Cables and air tubes for a sliding boring head come up through its saddle behind the column and have to be led, covered, through the column's back wall. Taking the foot of that wall's outer face as datum, an M25 gland opens in the saddle 49 mm behind it, the saddle ends at 65 mm, 13 mm screw heads stand 27 mm behind and 27.5 mm to either side of the middle, and a removable cover on the wall begins 122 mm above the saddle; below that the wall may be cut open. The lines are an 11 mm motor cable, two 6 mm and one 4 mm air tube and three thin wires, in a shop full of wood dust, and the yearly need is 600.

The lines should enter the column without a sharp turn. A straight piece of 30 × 40 × 2 mm rectangular tube, leaning 30 degrees from upright, gives them two gentle bends instead of two right angles. It only has to be sawn: one end 30 degrees off square to sit on the saddle, the other 60 degrees off square to meet the wall, where it is welded.

The tube is 26 mm wide inside, just over the M25 thread. At the saddle its opening runs from 21 to 63 mm behind the wall, so it takes in the whole gland, which lies between 36.5 and 61.5 mm. Outside, its 30 mm width leaves 6 mm to the screw heads on either side.

The lean is bounded by the cover. At 30 degrees the tube meets the wall up to 113 mm above the saddle, 9 mm short of the cover. At 25 degrees it would reach 137 mm and run under it.

CAD program (build123d, mm):

```python
"""Column duct. Rectangular tube, mitred between the saddle and the column's back."""

from math import radians, tan
from build123d import *

DUCT_W, DUCT_D, DUCT_T, DUCT_REACH, DUCT_LEAN = 30, 40, 2, 42, 30  # knee that leads the lines into the column
DUCT_RISE = DUCT_REACH / tan(radians(DUCT_LEAN))
X, Y, Z = Vector(1, 0, 0), Vector(0, 1, 0), Vector(0, 0, 1)
CUT = Mode.SUBTRACT


def at(point, way=Z):
    """A place whose z axis points along way."""
    return Plane(origin=point, x_dir=Y if abs(Vector(way).X) > 0.9 else X, z_dir=way).location


def block(x0, x1, y0, y1, z0, z1, mode=Mode.ADD):
    with Locations(((x0 + x1) / 2, (y0 + y1) / 2, (z0 + z1) / 2)):
        Box(abs(x1 - x0), abs(y1 - y0), abs(z1 - z0), mode=mode)


def pad(w, h, r, centre, plane, length, mode=Mode.ADD):
    """A rounded rectangle, raised or sunk."""
    with BuildSketch(plane) as face, Locations(centre):
        RectangleRounded(w, h, r)
    extrude(face.sketch, length, mode=mode)


def box_tube(w, h, t, r, centre, plane, length):
    pad(w, h, r, centre, plane, length)
    pad(w - 2 * t, h - 2 * t, r - t, centre, plane, length, CUT)


DUCT_WAY = Z.rotate(Axis.X, DUCT_LEAN)

with BuildPart() as p:
    box_tube(DUCT_W, DUCT_D, DUCT_T, 1.5 * DUCT_T, (0, 0), Plane(at(Y * DUCT_REACH - DUCT_WAY * DUCT_D, DUCT_WAY)), 3 * DUCT_RISE)
    block(-DUCT_W, DUCT_W, 0, 2 * DUCT_REACH, 0, 2 * DUCT_RISE, Mode.INTERSECT)

result = p.part
```
